Hollow shaft linking a small robot joint's motor to its reducer, 30 a year. It turns at 3,000 rpm with 1.2 N m at peak. z runs along the axis toward the joint's back.

- Reducer hub: Ø26, end face at z = −15.5, six M2 threads on radius 10.25.
- Magnet ring, glued on: bore Ø26, z = −14 to 4. It runs 0.6 mm inside the stator.
- Bearing 15 × 24 × 5: z = 9 to 14, against a shoulder.
- Brake parts on Ø15 from z = 14 to 22, clamped by an M15 × 1 nut at z = 22 to 26.
- Encoder disc: bore Ø13.46, from z = 27 to 31.4.
- A cable tube, Ø10, runs through and turns at 30 rpm at most. A 10 × 14 × 3 seal at the hub end keeps the reducer's grease in.
- A circuit board starts at z = 35. The bush in its middle, Ø12.8 outside, runs on the cable tube and reaches down to z = 34.

With only 0.6 mm between magnets and stator, the magnet seat must run true to the bearing. I turn the magnet seat, bearing seat and thread in one chucking, from 7075-T6. The thread leaves little more than 1 mm of wall over the bore, so the stronger alloy is worth having, and aluminium keeps the rotor light.

A skirt 1.5 mm deep centres the shaft on the reducer's hub. Six long M2 screws pass through the body into the hub. At 1.2 N m each holds back about 20 N, by friction.

Their heads are Ø3.8 and reach in to radius 8.35, so the collar that carries the bearing's shoulder stops at 8.2. The bore is Ø11.5, clear of the cable tube by 0.75 mm all round, with a Ø14 recess for the seal. The shaft ends at z = 33, 1 mm short of the board's bush.

The model, in build123d:

```python
"""Small rotor shaft."""

import math
from types import SimpleNamespace as Sizes
from typing import NamedTuple
from build123d import *

HUB_SCREWS = 6
HUB_PILOT = 1.5  # the rotor shaft's skirt round the reducer's input hub
LARGE = Sizes(
    name="Large", radius=58, seam=77.5, branch=60.5, band=12, neck=56, spigot=52, blend=6, rim=36.5, crown=65, lid_edge=14,
    lid_circle=50.5, lid_m=3, lid_angles=(45, 135, 225, 315), lid_screws=(12, 30, 30, 12), boss=4.2, spot=5,
    wall=4, m=4, count=8, radial=12, ring=12, pot=46, pot_flange=4, end_wall=4, back=12,
    out_face=-67.5, out=38, out_circle=28.5, flange=55, seat=-48, flange_t=9, bolt_circle=51, bolts=12, bolt=20, out_bolt=12,
    front=42.5, body=42.5, body_end=-30, hub_end=-22.5, hub=21, hub_circle=17.75, hub_m=3, gear_bore=14.5,
    hub_seal=(42, 52, 4), tube_seal=(18, 24, 3), seal_circle=35, window=(15, 10, 2.5), window_circle=35,
    stack_z=-18, stack=13, stator_bore=31.5, rotor_bore=25.5, winding=5.5, stator_rim=2.2,
    bearing="6805", stem=12.5, race=18.5, race_w=7, stem_bore=10.25, tube=9, tube_wall=2, dowel=(5, 10),
    star=29.5, star_arm=8, nut=17, clutch=400, encoder=20, code_lines=1000, standoff_circle=38, board=44, board_hole=11, bridge_row=26,
    core=2, lead_circle=37, lead_pitch=3.96, motor_plug=(12.7, 8.1, 13, 17.4), plug_circle=33, bus_plug=(13.2, 8.9, 9.9, 17.3))
SMALL = Sizes(
    name="Small", radius=38, seam=58.5, branch=41.2, band=9, neck=36.5, spigot=33, blend=4, rim=24.5, crown=55, lid_edge=9,
    lid_circle=31.5, lid_m=2.5, lid_angles=(180, 60, -60), lid_screws=(40, 25, 25), boss=3.2, spot=3,
    wall=3.5, m=3, count=6, radial=10, ring=8, pot=28, pot_flange=3, end_wall=9, back=15,
    out_face=-51, out=22.5, out_circle=17, flange=35, seat=-36, flange_t=7, bolt_circle=32, bolts=8, bolt=16, out_bolt=8,
    front=27, body=25, body_end=-22, hub_end=-15.5, hub=13, hub_circle=10.25, hub_m=2, gear_bore=7,
    hub_seal=(26, 34, 4), tube_seal=(10, 14, 3), seal_circle=21.5, window=(12, 7, 1.5), window_circle=19.5,
    stack_z=-12, stack=14, stator_bore=17.5, rotor_bore=13, winding=4, stator_rim=1.6,
    bearing="6802", stem=7.5, race=12, race_w=5, stem_bore=5.75, tube=5, tube_wall=1.5, dowel=(3, 8),
    star=17.5, star_arm=4, nut=11.5, clutch=130, encoder=12, code_lines=576, standoff_circle=21.5, board=27, board_hole=6.5, bridge_row=15.5,
    core=1.2, lead_circle=22, lead_pitch=2.5, motor_plug=(10, 5.8, 7, 9.8), plug_circle=21, bus_plug=(10, 5.1, 6.5, 8))
FIT = 0.02
PITCH = {2: 0.4, 2.5: 0.45, 3: 0.5, 4: 0.7, 5: 0.8, 6: 1, 8: 1.25, 10: 1.5}
CLEARANCE = {2: 2.4, 2.5: 2.9, 3: 3.4, 4: 4.5, 5: 5.5, 6: 6.6, 8: 9}
DOWN = (0, 0, -1)


class Bore(NamedTuple):
    """A drilled hole: its mouth, direction, diameter and depth, and its thread's length, countersink, reamed size or fine pitch."""
    at: tuple
    along: tuple
    d: float
    depth: float
    thread: float = 0
    sink: float = 0
    reamed: bool = False
    blind: bool = False
    fine: float = 0

    @property
    def pitch(self):
        return self.fine or PITCH[self.d]


def clear(at, along, m, depth, sunk=False):
    return Bore(tuple(at), tuple(along), CLEARANCE[m], depth, sink=2.24 * m if sunk else 0)


def polar(r, angle, z=0):
    return (r * math.cos(math.radians(angle)), r * math.sin(math.radians(angle)), z)


def spaced(count, start=0.0):
    return [start + 360 * k / count for k in range(count)]


def drill(holes):
    """Cuts the holes from the part that is being built."""
    tools = []
    for hole in holes:
        mouth, r = Plane(hole.at, z_dir=hole.along), hole.d / 2
        if 0 < hole.thread < hole.depth:
            core = r - hole.pitch / 2
            outline = [(r, -0.5), (r, hole.thread), (core, hole.thread), (core, hole.depth), (0, hole.depth + 0.6 * core)]
        elif hole.sink:
            outline = [(hole.sink / 2, -0.5), (hole.sink / 2, 0), (r, hole.sink / 2 - r), (r, hole.depth), (0, hole.depth)]
        else:
            outline = [(r, -0.5), (r, hole.depth), (0, hole.depth + 0.6 * r * hole.blind)]
        section = Face(Wire.make_polygon([(x, 0, z) for x, z in [(0, -0.5), *outline]]))
        tools.append(mouth.location * Solid.revolve(section, 360, Axis.Z))
    add(tools, mode=Mode.SUBTRACT)


def broken(corners):
    """The corners of a turned section (r, z), where a third number chamfers that corner."""
    points = []
    for k, corner in enumerate(corners):
        here = Vector(*corner[:2])
        if len(corner) == 2:
            points.append(corner)
            continue
        for other in (corners[k - 1], corners[(k + 1) % len(corners)]):
            end = here + (Vector(*other[:2]) - here).normalized() * corner[2]
            points.append((end.X, end.Y))
    return points


def turned(corners):
    with BuildSketch(Plane.XZ) as section:
        Polygon(*broken(corners), align=None)
    return section.sketch.face()


def revolved(corners, holes=()):
    with BuildPart() as piece:
        revolve(turned(corners), Axis.Z)
        if holes:
            drill(holes)
    return piece.part


def rotor_end(j):
    return j.stack_z + j.stack + 2


def rotor_shaft_section(j):
    seat, stem, collar = j.rotor_bore - 0.025, j.stem + 0.005, j.stem + (1.5 if j is LARGE else 0.7)
    skirt, recess, floor = j.hub_end - HUB_PILOT, j.tube_seal[1] / 2, j.hub_end + j.tube_seal[2]
    return [(j.stem_bore, floor), (recess, floor), (recess, j.hub_end, 0.4),  # seat of the seal that runs on the cable tube
            (j.hub + FIT, j.hub_end), (j.hub + FIT, skirt, 0.3), (j.rotor_bore + 2, skirt), (j.rotor_bore + 2, j.stack_z - 2),
            (seat, j.stack_z - 2), (seat, rotor_end(j), 0.5), (collar, rotor_end(j)), (collar, j.end_wall), (stem, j.end_wall),
            (stem, j.back + 11.2), (j.stem - 0.8, j.back + 12), (j.stem - 0.8, j.back + 18, 0.3), (j.stem_bore, j.back + 18)]


def rotor_shaft_holes(j):
    return [clear(polar(j.hub_circle, a, rotor_end(j)), DOWN, j.hub_m, rotor_end(j) - j.hub_end) for a in spaced(HUB_SCREWS)]


j = SMALL

result = revolved(rotor_shaft_section(j), rotor_shaft_holes(j))
```
